This is the body of a small drawing toy: an upturned cup that stands on three pens and carries everything else. Measured from the middle of its closed end, the 14 mm pens sit 120° apart and lean 10° inward toward the top; each bears on the rim 40 mm from the axis and 92 mm down, and its inner side comes to 31.4 mm from the axis at 44 mm down. Paper tape holds the pens. Foam pads of 20 × 20 mm hold a motor, centred 11 mm down, and a battery holder, centred 25.5 mm down on the other side. The motor shakes the cup with up to 2.3 N at 58 Hz, about 38 mm above the middle of its pad. Ten cups must nest without jamming. The toy is used indoors, is kept under 100 g and is cheap; 200,000 cups are needed a year.

A light, cheap shell that nests points to thermoforming. I choose 0.3 mm HIPS, drawn over a raised tool.

- **Taper:** 7° takes the wall from 51 mm across the closed end to just inside the pens' upper ends. They rest on the rim and nearly touch the wall above.
- **Rim:** 80 mm across, with a bead of 1.1 mm radius to stiffen the edge that the pens bear on. It stays open below, so it draws off the tool.
- **Ribs:** ten rings, 0.32 mm high at 4.4 mm pitch, stiffen the thin wall where the pens' upper ends are taped. Each falls back with 1.6° of draft, so none is an undercut.
- **Closed end:** a 1.8 mm recess stiffens it.
- **Nesting:** plain walls would wedge at 0.3 / sin 7° = 2.5 mm pitch. The ribs, and a 0.7 mm step with eight lugs under the closed end, stop the cups at about 4 mm.

How the thin wall bears the shaking is to be tested.

The model, in build123d:

```python
"""Cup, drawn closed end up. The brief's datum is at (0, 0, 138), level with the closed end's edge, not with the floor of its recess; down is -Z."""

from functools import cache
from math import cos, degrees, radians, sin, tan
from build123d import *

CUP_TOP, CUP_END_D, CUP_TAPER = 138, 51, 7
CUP_WALL = 0.3
RIM_D, RIM_Z, RIM_ROLL, RIM_RISE = 80, 45.4, 1.1, 50
RIM_LIP, LIP_DRAFT = 1, 3  # the rim's roll is formed over a bead and stays open below, it isn't curled shut
SKIRT_Z, SKIRT_STEP = 47, 0.5
RECESS_D, RECESS_FLOOR_D, RECESS_DEPTH, END_ROUND = 41, 36, 1.8, 1.2
STACK_BAND, STACK_STEP, LUGS, LUG_SPAN, FIRST_LUG = 4.5, 0.7, 8, 7, 31
RIBS, RIB_PITCH, FIRST_RIB = 10, 4.4, 111.6
RIB_HEIGHT, RIB_SHOULDER, RIB_LAND = 0.32, 0.5, 0.5  # each rib falls back with 1.6 degrees of draft, not with an undercut
ROLL_CENTRE = Vector(RIM_D / 2 - RIM_ROLL - 0.05, RIM_Z)


def slope(angle):
    return tan(radians(angle))


def polar(r, angle):
    return Vector(r * cos(radians(angle)), r * sin(radians(angle)))


def cup_r(z):
    """Radius of the cup's plain wall at a height."""
    return CUP_END_D / 2 + (CUP_TOP - z) * slope(CUP_TAPER)


def cup_line():
    """The outside of the cup, from the middle of its base to the edge of its rim."""
    band_z = CUP_TOP - STACK_BAND
    band_r = cup_r(band_z) - STACK_STEP
    skirt_r = cup_r(SKIRT_Z) + SKIRT_STEP
    roll = ROLL_CENTRE + polar(RIM_ROLL, 90 + RIM_RISE)
    valley = roll - polar(1, RIM_RISE)
    corners = [(0, CUP_TOP - RECESS_DEPTH), (RECESS_FLOOR_D / 2, CUP_TOP - RECESS_DEPTH), (RECESS_D / 2, CUP_TOP),
               (band_r - 0.1, CUP_TOP), (band_r, band_z + 0.4), (cup_r(band_z - 0.4), band_z - 0.4)]
    radii = [3, 2, END_ROUND, 0.5, 0.7]
    for k in range(RIBS):
        root = FIRST_RIB - k * RIB_PITCH
        crest, end = root - RIB_SHOULDER, root - RIB_SHOULDER - RIB_LAND
        corners += [(cup_r(root), root), (cup_r(crest) + RIB_HEIGHT, crest), (cup_r(end) + RIB_HEIGHT, end)]
        radii += [0.5, 0.8, 3]
    last = FIRST_RIB - RIBS * RIB_PITCH
    corners += [(cup_r(last), last), (cup_r(SKIRT_Z), SKIRT_Z), (skirt_r, SKIRT_Z - 0.6), valley, roll]
    radii += [3, 0.5, 0.6, 0.3]
    with BuildLine() as line:
        FilletPolyline(*corners, radius=radii)
        bead = JernArc(roll, polar(1, RIM_RISE), RIM_ROLL, LIP_DRAFT - 90 - RIM_RISE)
        PolarLine(bead @ 1, RIM_LIP, LIP_DRAFT - 90)
    return line.wire()


def cup_lugs(inset):
    """The plain wall, carried up through the stacking band: the lugs' outsides, or with an inset the hollows in them."""
    low, crown = CUP_TOP - STACK_BAND - 0.4, CUP_TOP - END_ROUND
    span, back = LUG_SPAN - 2 * degrees(inset / cup_r(CUP_TOP)), cup_r(CUP_TOP - STACK_BAND) - STACK_STEP - 0.2 - 2 * inset
    with BuildPart() as lug:
        with BuildSketch(Plane.XZ.rotated((0, 0, FIRST_LUG - span / 2))):
            Polygon((back, low - inset), (cup_r(low) - inset - 0.1, low - inset), (cup_r(crown) - inset, crown - inset), (back, crown + 0.5 - inset), align=None)
        revolve(axis=Axis.Z, revolution_arc=span)
    return [place * lug.part for place in PolarLocations(0, LUGS)]


@cache
def make_cup():
    with BuildPart() as cup:
        with BuildSketch(Plane.XZ):
            add(Face(cup_line().offset_2d(CUP_WALL, side=Side.RIGHT)))
        revolve(axis=Axis.Z)
        add(cup_lugs(0))
        add(cup_lugs(CUP_WALL), mode=Mode.SUBTRACT)
    return cup.part


result = make_cup()
```
